One of two cheeks that hold a robot arm's elbow, this one carries the pivot's floating 52 mm bearing, 7 wide, and the elbow's end stop. Measure u from the pivot down the arm, v across, clockwise from u as seen from outside this cheek, and depth from the mid-plane: the arm's face is at depth 34, with M6 threads at (146, ±41) and (176, ±19) and a 6 mm dowel standing 5 out at (129, -37); the elbow's face is at 46, sweeping a 104 mm radius, and at full fold its bevelled top lies 95 mm off the pivot; the bearing spans 49 to 56; a cover meets depth 72 with M4 at (44, -44), (44, 53), (124, -50) and (124, 51). An 8 mm pin, reaching depth 55, travels 240° on a 48.5 mm radius, from -63° to 177° off u toward v, and hits with 1690 N; a 54 mm motor at u 140.5 reaches depth 45, with cables behind. Their clip sits at depth 70, with its M4 screw at (75.6, 5.7), and a zeroing gauge's 3 mm pin goes 2 mm into the rim at -93° and depth 53. Indoors, 200 a year.

The bearing, the foot and the stop must keep their places relative to each other, so all are milled in one piece of 6061 plate. The bore and the dowel's slot are cut in one set-up.

The foot fills depth 34 to 47, and the cheek runs on to 72. Hollowing the outside leaves an 11 mm web, thinned to 4 mm between bearing and stop groove and where the cables pass, and a 4.5 mm rim. The 52.02 mm bore uses the whole web, so the bearing can float 2 mm each way.

The dowel's slot points at the pivot: the bearing centres the cheek, and the dowel only stops it turning.

The stop groove is 9 mm wide and 8.5 mm deep, and runs past the pin's travel to hold a rubber buffer at each end. 1690 N on 9 x 8 mm is 23 MPa.

The foot is cut back to a 108 mm radius for the elbow, with a 10 mm blend into the cheek, and opened for the motor and its cables.

The part in CadQuery (millimetres):

```python
"""Upper arm cable cheek. The elbow's pivot, J3, is at (0, 245); u points 65 degrees below X, v 25 degrees above X, and depth runs toward -Z."""

import math
import cadquery as cq


def polar(r, angle, centre=(0, 0)):
    return centre[0] + r * math.cos(math.radians(angle)), centre[1] + r * math.sin(math.radians(angle))


def both(*points):
    """The points and their images across X."""
    return [(x, side * y) for x, y in points for side in (1, -1)]


def swung(points, angle, centre=(0, 0)):
    return [polar(y, angle + 90, polar(x, angle, centre)) for x, y in points]


def blend(a, b, r):
    """The circle of radius r that leads from circle a to circle b."""
    span, ra, rb = math.dist(a[:2], b[:2]), abs(a[2] - r), abs(b[2] - r)
    aside = math.degrees(math.acos((span**2 + ra**2 - rb**2) / (2 * span * ra)))
    return *polar(ra, math.degrees(math.atan2(b[1] - a[1], b[0] - a[0])) + math.copysign(aside, r), a), r


UPPER_ARM = 245
ELBOW_OFFSET = 55
LEAN = 2
J3_RANGE = (-173, 67)
GAP = 1  # between links that turn on each other
SCREW = {4: (0.7, 4.5), 6: (1, 6.6)}  # pitch, clearance hole
DOWEL_D, DOWEL_L, DOWEL_IN = 6, 12, 7
ZERO_D, ZERO_DEPTH = 3, 2  # holes for the zeroing gauge's pins
RIM = 1  # the chamfer round a cheek
FIT = 0.02
DOWEL_DEPTH, DOWEL_SLOT_W, DOWEL_TRAVEL = DOWEL_L - DOWEL_IN + 0.5, DOWEL_D + FIT, 2  # the hole or slot that slips over a dowel
STOP_D, STOP_W, STOP_DEPTH, STOP_PLAY = 8, 9, 8.5, 0.3
BUFFER_L = 8
BUFFER_W = 8.8
BUFFER_FACE, BUFFER_GIVE = BUFFER_L - BUFFER_W / 2, 2.5  # from the centre of its round end; degrees that the links may run on
CHEEK_IN = 35
LINK_W, BOSS = CHEEK_IN - GAP, (57, 121, 57.5)
ARM_IN, ARM_OUT, KNUCKLE, HEEL, ELBOW_SWEEP = 47, 72, (0, UPPER_ARM, 56), (*BOSS[:2], 58), 108
CROTCH_R = 10  # the blend from each cheek into the floor of the fork
ARM_OUTLINE = [KNUCKLE, blend(KNUCKLE, HEEL, -200), HEEL, blend(HEEL, KNUCKLE, 600)]
J3_FAR_FLOOR = 58
J3_SLANT = -65
J3_STOP_R = 48.5
J3_STOP_AT = 45
ARM_COVER_SCREWS = swung([(44, -44), (124, -50), (124, 51), (44, 53)], J3_SLANT, KNUCKLE)
ARM_SCREWS = swung(both((146, 41), (176, 19)), J3_SLANT, KNUCKLE)
ARM_DOWELS = swung(both((129, 37)), J3_SLANT, KNUCKLE)
STUB_BEARING = (40, 52, 7)
ELBOW_HALF = 46
ELBOW_TOP = ELBOW_OFFSET + ELBOW_HALF
CLIP_ARM, CLIP_BOSS = 11, 6
CLIP_Z = -70
# The clip faces the cable side and points at J3's axis
CLIP = cq.Plane(origin=(*polar(75, -69, KNUCKLE), CLIP_Z), xDir=(*polar(1, -69), 0), normal=(0, 0, -1))


def groove_ends(r, start, end):
    """Where a stop groove ends, with a buffer beyond each end of its pin's travel."""
    beyond = math.degrees((STOP_D / 2 + STOP_PLAY + BUFFER_FACE) / r)
    return r, start - beyond, end + beyond


J3_GROOVE = groove_ends(J3_STOP_R, J3_STOP_AT + J3_RANGE[0], J3_STOP_AT + J3_RANGE[1])


def outline(circles, inset=0):
    """The face within a chain of touching circles; the inset is less than its smallest outer radius."""
    circles = [(x, y, r - inset) for x, y, r in circles]
    normals = []
    for a, b in zip(circles, circles[1:] + circles[:1]):
        way = math.copysign(1, a[2] - b[2])
        normals.append(math.degrees(math.atan2(way * (b[1] - a[1]), way * (b[0] - a[0]))))
    arcs = []
    for k, a in enumerate(circles):
        start, sweep = normals[k - 1], (normals[k] - normals[k - 1]) % 360 - 360 * (a[2] < 0)
        arcs.append(cq.Edge.makeThreePointArc(*[cq.Vector(*polar(a[2], start + sweep * part, a)) for part in (0, 0.5, 1)]))
    return cq.Sketch().face(cq.Wire.assembleEdges(arcs))


def room(core, bosses, boss_r, corner):
    """A pocket as a cutter of radius corner leaves it: its centre keeps within core, and clear of the bosses."""
    core = core.push(bosses).circle(boss_r + corner, mode="s").reset().clean()
    largest = max(core, key=lambda face: face.Area())
    return cq.Sketch().face(largest.outerWire().offset2D(corner, "arc")[0])


def slab(sketch, z0, z1):
    return cq.Workplane("XY", origin=(0, 0, z0)).placeSketch(sketch).extrude(z1 - z0)


def drill(points, z0, z1, d):
    return cq.Workplane("XY", origin=(0, 0, z0)).pushPoints(points).circle(d / 2).extrude(z1 - z0)


def tap(points, z0, z1, m, run_out=3):
    """Threads from z0 to z1; the tap drill goes on for run_out pitches."""
    pitch = SCREW[m][0]
    end = z1 + math.copysign(run_out * pitch, z1 - z0)
    return drill(points, z0, z1, m).union(drill(points, z1, end, round(m - pitch, 1)))


def folded(top):
    """What the elbow and the forearm need of the boss when J3 is folded back into its buffer; top is the height over J3's axis"""
    points = swung([(-20, 60), (-20, top), (-84, top), (-110, 130), (-130, 130), (-130, 60)], J3_RANGE[0] - BUFFER_GIVE, KNUCKLE)
    return cq.Wire.makePolygon([cq.Vector(*p) for p in points], close=True)


# The boss and the plate, chamfered round its outer face
heel = cq.Sketch().push([HEEL[:2]]).circle(HEEL[2]).reset().face(folded(ELBOW_TOP - 3), mode="s")
plate = slab(outline(ARM_OUTLINE), -ARM_IN, -ARM_OUT).edges("<Z").chamfer(RIM)

# The room that the elbow sweeps between the cheeks
crotch = (
    cq.Workplane("XY", origin=(*KNUCKLE[:2], -ARM_IN))
    .circle(ELBOW_SWEEP)
    .extrude(2 * ARM_IN)
    .edges("%CIRCLE")
    .fillet(CROTCH_R)
)

cheek = (
    slab(heel, -LINK_W, -ARM_IN)
    .union(plate)
    .cut(crotch)
    .cut(slab(room(outline(ARM_OUTLINE, 11), ARM_COVER_SCREWS, 5, 6.5), -ARM_OUT, -J3_FAR_FLOOR))
    .cut(tap(ARM_COVER_SCREWS, -ARM_OUT, -(ARM_OUT - 9.5), 4))
    .cut(drill(ARM_SCREWS, -LINK_W, -J3_FAR_FLOOR, SCREW[6][1]))
)

# The far bearing's bore, with a lead-in at its mouth
bore_r, lead = (STUB_BEARING[1] + FIT) / 2, 0.5
bearing_seat = (
    cq.Workplane("XZ", origin=(*KNUCKLE[:2], 0))
    .polyline([(0, -ARM_IN), (bore_r + lead, -ARM_IN), (bore_r, -ARM_IN - lead), (bore_r, -J3_FAR_FLOOR), (0, -J3_FAR_FLOOR)])
    .close()
    .revolve(360, (0, 0, 0), (0, 1, 0))
)
relief = (
    cq.Workplane("XY", origin=(*KNUCKLE[:2], -J3_FAR_FLOOR))
    .circle(J3_STOP_R - STOP_W / 2 - 3)
    .circle((STUB_BEARING[1] + 9) / 2)
    .extrude(J3_FAR_FLOOR - ARM_IN - 4)
)

# The stop pin's groove
r, start, end = J3_GROOVE
middle, r_in, r_out = (start + end) / 2, r - STOP_W / 2, r + STOP_W / 2
groove = (
    cq.Workplane("XY", origin=(*KNUCKLE[:2], -ARM_IN))
    .moveTo(*polar(r_in, start))
    .threePointArc(polar(r_in, middle), polar(r_in, end))
    .threePointArc(polar(STOP_W / 2, end + 90, polar(r, end)), polar(r_out, end))
    .threePointArc(polar(r_out, middle), polar(r_out, start))
    .threePointArc(polar(STOP_W / 2, start - 90, polar(r, start)), polar(r_in, start))
    .close()
    .extrude(-STOP_DEPTH)
)

# A slot for the dowel; it points at the axis, so that the bearing alone centres the cheek
spot = ARM_DOWELS[1]
dowel_slot = (
    cq.Workplane("XY", origin=(*spot, -LINK_W))
    .slot2D(DOWEL_TRAVEL + DOWEL_SLOT_W, DOWEL_SLOT_W, math.degrees(math.atan2(spot[1] - KNUCKLE[1], spot[0] - KNUCKLE[0])))
    .extrude(-DOWEL_DEPTH)
)
cheek = cheek.cut(bearing_seat).cut(relief).cut(groove).cut(dowel_slot)

# The hollow of the upper arm's boss, round the J3 motor
motor_core = (
    cq.Sketch()
    .push([BOSS[:2]])
    .circle(BOSS[2] - 13)
    .reset()
    .push([KNUCKLE[:2]])
    .circle(ELBOW_SWEEP + 12.5, mode="s")
    .reset()
    .face(folded(ELBOW_TOP + 11.5), mode="s")
)
cheek = cheek.cut(slab(room(motor_core, ARM_SCREWS + ARM_DOWELS, 6.5, 8.5), -LINK_W, -J3_FAR_FLOOR))

cable_pocket = (
    cq.Workplane(cq.Plane(origin=(*KNUCKLE[:2], -J3_FAR_FLOOR), xDir=(*polar(1, J3_SLANT), 0), normal=(0, 0, 1)))
    .center((57 + 100) / 2, (-38 + 48) / 2)
    .rect(100 - 57, 48 + 38)
    .extrude(J3_FAR_FLOOR - ARM_IN - 4)
    .edges("|Z")
    .fillet(6.5)
)
cheek = cheek.cut(cable_pocket)

# The clip's pad and thread
clip_pad = (
    cq.Workplane(CLIP)
    .center(0, (4 - CLIP_ARM - CLIP_BOSS) / 2)
    .rect(14, 4 + CLIP_ARM + CLIP_BOSS)
    .extrude(CLIP_Z + ARM_IN + 4)
    .edges("|Z")
    .fillet(5)
)
clip_screw = CLIP.toWorldCoords((0, -CLIP_ARM)).toTuple()[:2]
cheek = cheek.union(clip_pad).cut(tap([clip_screw], CLIP_Z, CLIP_Z + 6.5, 4))

# The zeroing hole, square to the knuckle's skin
zero_angle = 200 + LEAN
zero_hole = (
    cq.Workplane(cq.Plane(origin=(*polar(KNUCKLE[2], zero_angle, KNUCKLE), -ARM_IN - 6), xDir=(0, 0, -1), normal=(*polar(1, zero_angle), 0)))
    .circle(ZERO_D / 2)
    .extrude(ZERO_DEPTH, both=True)
)
cheek = cheek.cut(zero_hole)

result = cheek
```
